On the connector panel of a robot there is a spare opening for a socket that some customers add later. Until then this part closes it.

All positions are from the centre of the opening, seen from the front.
- The panel is 3 mm steel, powder coated, and may be drilled. Its back can be reached before it is fitted.
- The opening is 44 mm wide and 22 mm high.
- A socket's flange begins 24 mm above the centre. The panel's lower edge is 40 mm below. An earth stud stands 71 mm to the left.
- Paper dust must stay out, and fingers must not reach the wiring behind.
- The part must come off without damage when the socket is added.
- Robots built a year: 60, with one each.

The height is tight and the width is not, so the plate is long and low: 80 x 36 mm. It overlaps the opening by 7 mm above and below, stays 6 mm clear of the socket's flange, and has 18 mm at each side for the screws.

Two 5.5 mm holes, 62 mm apart, take M5 screws with nuts behind the panel. They lie 9 mm outside the opening. With nuts, the panel needs only plain holes here.

The corners have a 14 mm radius, which leaves no sharp corner beside the plugs that people handle.

I choose 3 mm aluminium 5052. It is stiff enough to lie flat on two screws, and anodising protects it. It is laser-cut and tumbled; a moulded cap would need a tool for 60 pieces a year.

The model, in CadQuery:

```python
"""Blanking plate."""

import cadquery as cq

CLEARANCE = {3: 3.4, 4: 4.5, 5: 5.5, 6: 6.6, 8: 9, 10: 11, 12: 13.5, 16: 17.5, 24: 25}
PANEL_T = 3
BLANK = (80, 36)
BLANK_SCREWS = 62

result = (
    cq.Workplane("XY")
    .rect(*BLANK)
    .extrude(PANEL_T)
    .edges("|Z")
    .fillet(14)
    .faces(">Z")
    .workplane(origin=(0, 0, PANEL_T))
    .rarray(BLANK_SCREWS, 1, 2, 1)
    .hole(CLEARANCE[5])
)
```
